- A sliding pin that joins a robot's side rod to its wrist plate; 10 a year, dry room.
- Datum: the end face that carries a ball bearing, 4 × 13 × 5. The inner ring must be clamped to this face by an M4 × 10 button screw through its bore, and the outer ring must turn freely.
- The pin runs directly in two ball bushes, 4 × 8 × 12, end to end. With the pin fully in, they lie 9.5 to 33.5 from the datum. The pin then moves out by up to 6.2 and must stay in both.
- The plate's bore in front of the bushes is Ø8 and starts 3.5 from the datum.
- With the pin fully in, the arm's middle lies 38.5 from the datum; another pin comes up to it from the far side.
- Load: 15 N sideways at the bearing's middle.

Balls run straight on the shank, so it must be hard, while the head has to take a thread. 16MnCr5 allows both: the pin is turned, and the 4 mm shank is case-hardened and ground.

The length is 38 mm, which stops 0.5 mm short of the arm's middle. Fully out, 10 mm of the pin is still in the inner bush.

The head is 6 mm across: enough to back the bearing's inner ring, clear of the outer one, and free in the 8 mm bore. At 9 mm long it ends 0.5 mm before the bushes when the pin is fully in. The M4 thread is 7 mm deep and so stays inside the head.

A relief of Ø3.7 × 1.1 mm behind the head gives the grinding wheel its run-out. Bending is worst at the mouth of the bushes with the pin fully out: 15 N × 18.2 mm is 43 MPa.

The part in CadQuery (millimetres):

```python
"""Trunnion. Its hardened shank runs in the wrist plate's ball bushes; a ball bearing is screwed to its head."""

import cadquery as cq

AXLE_THREAD = 4
PIN_EDGE = 0.3
TRUNNION_D, TRUNNION_L, TRUNNION_HEAD, TRUNNION_RELIEF, TRUNNION_THREAD_L = 4, 38, (6, 9), (3.7, 1.1), 7


def turned(*corners):
    """A round piece, its section (radius, z) revolved about Z."""
    return cq.Workplane("XZ").polyline(corners).close().revolve(360, (0, 0), (0, 1))


def trunnion_section():
    shank, (head, length), (relief, width) = TRUNNION_D / 2, TRUNNION_HEAD, TRUNNION_RELIEF
    return ((0, -TRUNNION_L), (shank - PIN_EDGE, -TRUNNION_L), (shank, PIN_EDGE - TRUNNION_L), (shank, -length - width), (relief / 2, -length - width), (relief / 2, -length),
            (head / 2, -length), (head / 2, 0), (0, 0))


pin = turned(*trunnion_section()).faces(">Z").workplane().hole(AXLE_THREAD, TRUNNION_THREAD_L)

result = pin
```
